Servo motor shaft, 2,000 rpm, 20 N m peak, 1,500 a year. x runs toward the machine.

- Ball bearings: 20 x 52 x 15 at x = 2 to 17 and 25 x 62 x 17 at x = 151 to 168. The front one locates the shaft both ways.
- Rotor core: bore 35, with a tab 5.9 wide and 2.5 high. With its end plates it fills x = 47.24 to 126.76; the sheets themselves take 70 mm. It is pushed on from the rear; its length varies by 0.25.
- Seal: 25 lip, x = 172 to 179, against gearbox oil.
- Machine: tip at x = 236, 22 h6 over at least 50, key 6 x 6 x 45 flush with the tip, M8 centre thread.
- Encoder: hollow 1:10 cone, 9.7 at x = -12 and 8 at x = -29, drawn on by an M4 screw.

Loads: 686 N radial at x = 213.5 and 343 N axial, either way.

C45 is turned, milled and ground on its fits, and hardened where the seal runs. Diameters fall from a 41 mm collar toward both ends, so every part slides on from its own side.

The core stops against the collar. Its seat is 35.03 mm, a press fit, but the first 7.5 mm is only 34.9 mm. There the core passes over its circlip groove before pressing starts. A shim under the circlip takes up the length tolerance. A 6 mm groove takes the tab: 20 N m at 16.25 mm radius is about 1,230 N, or 7 MPa over 70 mm.

Shoulders of 32 and 27 mm stop the bearings, and circlips hold them. The front groove, 23.9 mm across, is the sharpest notch under load: 686 x 45.5 / 1,340 = 23 MPa in bending, low for C45 even with the notch.

The keyway is open at the tip, so the key ends flush. The M4 thread sits in the cone's end.

The part in CadQuery (millimetres):

```python
"""Shaft, built along z: z here is the brief's x, with the same zero."""

import math
import cadquery as cq

FRAME_L = 158
COLLAR = 2
FLANGE_T = 18
FACE_Z = COLLAR + FLANGE_T
FRONT_BEARING = (25, 62, 17)
FRONT_SEAT_Z = 10
REAR_BEARING = (20, 52, 15)
REAR_BEARING_X = 2
SHEET_T, SHEETS, STACK_X = 0.5, 140, 52
STACK_L = SHEET_T * SHEETS
CORE_BORE = 35
CORE_PRESS = 0.03
BALANCE_T = 4.76
CORE_SHIM = (35, 45, 1)  # chosen from 0.3 to 1.7 so that the circlip just enters its groove
SHAFT_D = 22
SHAFT_OUT = 58
KEY_W = 6
KEY_L = 45
KEYWAY_DEPTH = 3.5
KEYWAY_W = 5.98
SHAFT_TIP_X = FRAME_L + FACE_Z + SHAFT_OUT
CENTRE_D, CENTRE_TAP = 12.2, (8, 19, 25)  # tapped centre DIN 332-2 M8, which draws a hub on and retains it
SEAL_END_X, COLLAR_D, COLLAR_L, FRONT_SHOULDER_D, REAR_SHOULDER_D, CORE_SEAT_X = 181, 41, 5, 32, 27, 41
CORE_PILOT_D, CORE_PRESS_X = 34.9, 48.5  # the core slides over the circlip's groove before the press begins
NECK_D, STUB_D, STUB_X, STUB_L, STUB_TAPER = 18, 10, -9, 20, 1 / 10  # the encoder's cone
JOURNAL_PRESS, TAB_GROOVE_W, TAB_GROOVE_DEPTH = 0.01, 6, 3
FRONT_BEARING_X = FRAME_L + FRONT_SEAT_Z - FRONT_BEARING[2]
COLLAR_X = STACK_X + STACK_L + BALANCE_T
CIRCLIPS = {35: (1.5, 5.6, 3.9, 2.5, 5, 33, 5), 25: (1.2, 4.4, 3, 2, 4, 23.9, 4.2), 20: (1.2, 4, 2.6, 2, 4, 19, 3.6), 15: (1, 3.6, 2.2, 1.7, 3.4, 14.3, 3.3)}
CLIP_PLAY = 0.1
COARSE = {2: 0.4, 3: 0.5, 4: 0.7, 5: 0.8, 8: 1.25}
DRILL_POINT = 0.3  # of the diameter, at 118 degrees
STUB_TAP = (4, 8, 11)


def tan(angle):
    return math.tan(math.radians(angle))


def half_section(points):
    """A closed outline through (r, z) points, to be revolved about z."""
    return cq.Workplane("XZ").polyline(points).close()


def blind_thread(d, thread, drilled):
    """The room of a tapped blind hole that goes down from z = 0."""
    core = (d - COARSE[d]) / 2
    return half_section([(0, 0), (d / 2, 0), (d / 2, -thread), (core, -thread), (core, -drilled), (0, -drilled - 2 * core * DRILL_POINT)]).revolve(360, (0, 0, 0), (0, 1, 0))


def stub_r(x):
    return (STUB_D - (STUB_X - x) * STUB_TAPER) / 2


TAIL_X = STUB_X - STUB_L
STUB = [(stub_r(TAIL_X) - 0.5, TAIL_X), (stub_r(TAIL_X + 0.5), TAIL_X + 0.5), (stub_r(STUB_X), STUB_X)]
SHAFT_REAR = [(NECK_D, STUB_X, REAR_BEARING_X - 4, 0.5), (REAR_BEARING[0] + JOURNAL_PRESS, REAR_BEARING_X - 4, REAR_BEARING_X + REAR_BEARING[2], 0.6),
              (REAR_SHOULDER_D, REAR_BEARING_X + REAR_BEARING[2], CORE_SEAT_X, 0.5), (CORE_PILOT_D, CORE_SEAT_X, CORE_PRESS_X, 1),
              (CORE_BORE + CORE_PRESS, CORE_PRESS_X, COLLAR_X, 0.06), (COLLAR_D, COLLAR_X, COLLAR_X + COLLAR_L / 2, 0.4)]
SHAFT_FRONT = [(SHAFT_D, SHAFT_TIP_X, SEAL_END_X, 1), (FRONT_BEARING[0] + JOURNAL_PRESS, SEAL_END_X, FRONT_BEARING_X, 0.8), (FRONT_SHOULDER_D, FRONT_BEARING_X, COLLAR_X + COLLAR_L, 0.5),
               (COLLAR_D, COLLAR_X + COLLAR_L, COLLAR_X + COLLAR_L / 2, 0.4)]
CORE_SHIM_X = STACK_X - BALANCE_T - CORE_SHIM[2]
SHAFT_GROOVES = [(FRONT_BEARING[0], FRONT_BEARING_X + FRONT_BEARING[2]), (REAR_BEARING[0], REAR_BEARING_X - CIRCLIPS[20][0] - CLIP_PLAY),
                 (CORE_BORE, CORE_SHIM_X - CIRCLIPS[CORE_BORE][0])]


def stepped(steps):
    """(r, z) along a row of shaft steps, each with its lead-in."""
    return [p for d, a, b, lead in steps for p in ((d / 2 - lead, a), (d / 2, a + math.copysign(lead, b - a)), (d / 2, b))]


def groove_section(bore, z):
    thick, floor = CIRCLIPS[bore][0] + CLIP_PLAY, CIRCLIPS[bore][5] / 2
    return half_section([(floor, z), (bore / 2 + 1, z), (bore / 2 + 1, z + thick), (floor, z + thick)])


shaft = half_section(
    [(0, TAIL_X), *STUB, *stepped(SHAFT_REAR)[:-1], *stepped(SHAFT_FRONT)[-2::-1], (CENTRE_D / 2, SHAFT_TIP_X), (0, SHAFT_TIP_X - CENTRE_D / 2 / tan(30))]
).revolve(360, (0, 0, 0), (0, 1, 0))
for bore, x in SHAFT_GROOVES:
    shaft = shaft.cut(groove_section(bore, x).revolve(360, (0, 0, 0), (0, 1, 0)))

keyway = (
    cq.Workplane("YZ")
    .workplane(offset=SHAFT_D / 2 - KEYWAY_DEPTH)
    .center(0, SHAFT_TIP_X)
    .slot2D(2 * KEY_L, KEYWAY_W, 90)
    .extrude(KEY_W)
)
tab_groove = (
    cq.Workplane("YZ")
    .workplane(offset=CORE_BORE / 2 - TAB_GROOVE_DEPTH)
    .center(0, (CORE_SEAT_X + COLLAR_X) / 2)
    .slot2D(COLLAR_X - CORE_SEAT_X + TAB_GROOVE_W, TAB_GROOVE_W, 90)
    .extrude(COLLAR_D / 2)
)
shaft = shaft.cut(keyway).cut(tab_groove)

shaft = shaft.cut(blind_thread(*CENTRE_TAP).translate((0, 0, SHAFT_TIP_X)))
shaft = shaft.cut(blind_thread(*STUB_TAP).rotate((0, 0, 0), (1, 0, 0), 180).translate((0, 0, TAIL_X)))

result = shaft
```
